- What it does: takes the tip of a thrust screw that sets how far an exoskeleton's leg leans in, and protects the aluminium tongue behind it.
- Seat: a reamed hole in the tongue's flat face, 6 mm across and 6 mm deep, with a 7 mm chamfered mouth.
- Screw tip: a swivelling flat, 6 mm across, centred on the hole.
- Opposite: an aluminium bridge with an M10 hole for that screw. Its floor stands 3.8 mm from the tongue's face when the two are parallel.
- Motion: the bridge tilts toward the tongue about a hinge 28.5 mm above the hole's centre. At 3° the pad must land on the floor and stop it.
- Load: up to 6.7 kN, repeated at every step.
- Dry, indoors; 200 needed each year.

On its 6 mm flat the screw presses with 6,700 / 28.3 = 237 MPa at every step. Bare aluminium would wear into a dent and the setting would drift. So the pad is 42CrMo4, turned from bar and hardened.

The head is 12 mm across. It spreads the load over the ring outside the hole's mouth, about 75 mm², which brings the aluminium down to 90 MPa. It is also wider than the M10 hole opposite, so its rim can land on the bridge's floor.

The head's height follows from the stop. At 3° the floor comes closer by 34.5 × tan 3° = 1.8 mm at the pad's far edge, and 3.8 − 1.8 leaves 2 mm.

That stop can limit the setting, but not carry the steps. The tilted floor meets only the far edge of the rim. Even the whole ring outside the M10 hole, 35 mm², would press on the bare aluminium with 6,700 / 34.6 = 194 MPa, and one edge presses far harder. The floor would dent and the leg would lean in further. So before anyone walks, the screw must be turned in until it bears on the pad, and then 0.25 mm more. That lifts the rim about 0.3 mm clear and leaves a lean of 2.5°.

A 5.96 mm peg, 5 mm long, locates it and is bonded in. It ends short of the hole's floor, so the head seats first. The 0.5 mm fillet under the head lies in the hole's chamfer.

The model, in build123d:

```python
"""Stance pad."""

import math
from collections import namedtuple
from build123d import *

LEAD_IN = 0.5
STANCE_PAD, STANCE_PEG = (12, 2), (6, 5)  # hardened, on the tongue
Z = Vector(0, 0, 1)
Hub = namedtuple("Hub", "x y r")


def outline(*points):
    """A face through corners (x, y) or (x, y, radius), counter-clockwise; its edge wraps round each Hub like a belt."""
    hubs = [(Vector(p[0], p[1]), p.r if isinstance(p, Hub) else 0) for p in points]
    runs, turns = [], []
    for (a, ra), (b, rb) in zip(hubs, hubs[1:] + hubs[:1]):
        way = (b - a).normalized().rotate(Axis.Z, math.degrees(math.asin((ra - rb) / (b - a).length)))
        runs.append((a + way.cross(Z) * ra, b + way.cross(Z) * rb, way))
    for k, p in enumerate(points):
        (_, come, way), (leave, _, onward) = runs[k - 1], runs[k]
        if len(p) == 3 and not isinstance(p, Hub):
            back = p[2] * math.tan(math.radians(way.get_angle(onward)) / 2)
            come, leave = come - way * back, leave + onward * back
        turns.append((come, way, leave))
    edges = []
    for (come, way, leave), (following, _, _) in zip(turns, turns[1:] + turns[:1]):
        if (leave - come).length > 1e-6:
            edges.append(Edge.make_tangent_arc(come, way, leave))
        if (following - leave).length > 1e-6:
            edges.append(Edge.make_line(leave, following))
    return Face(Wire(edges))


def turned(*points, mode=Mode.ADD):
    """Revolves a section of (radius, z) corners about z."""
    revolve(Plane.XZ.location * outline(*points), Axis.Z, mode=mode)


(head, high), (peg, deep) = STANCE_PAD, STANCE_PEG
r = peg / 2 - 0.02
with BuildPart() as p:
    turned((0, -deep), (r - 0.3, -deep), (r, 0.3 - deep), (r, 0, LEAD_IN), (head / 2, 0), (head / 2, high), (0, high))

result = p.part
```
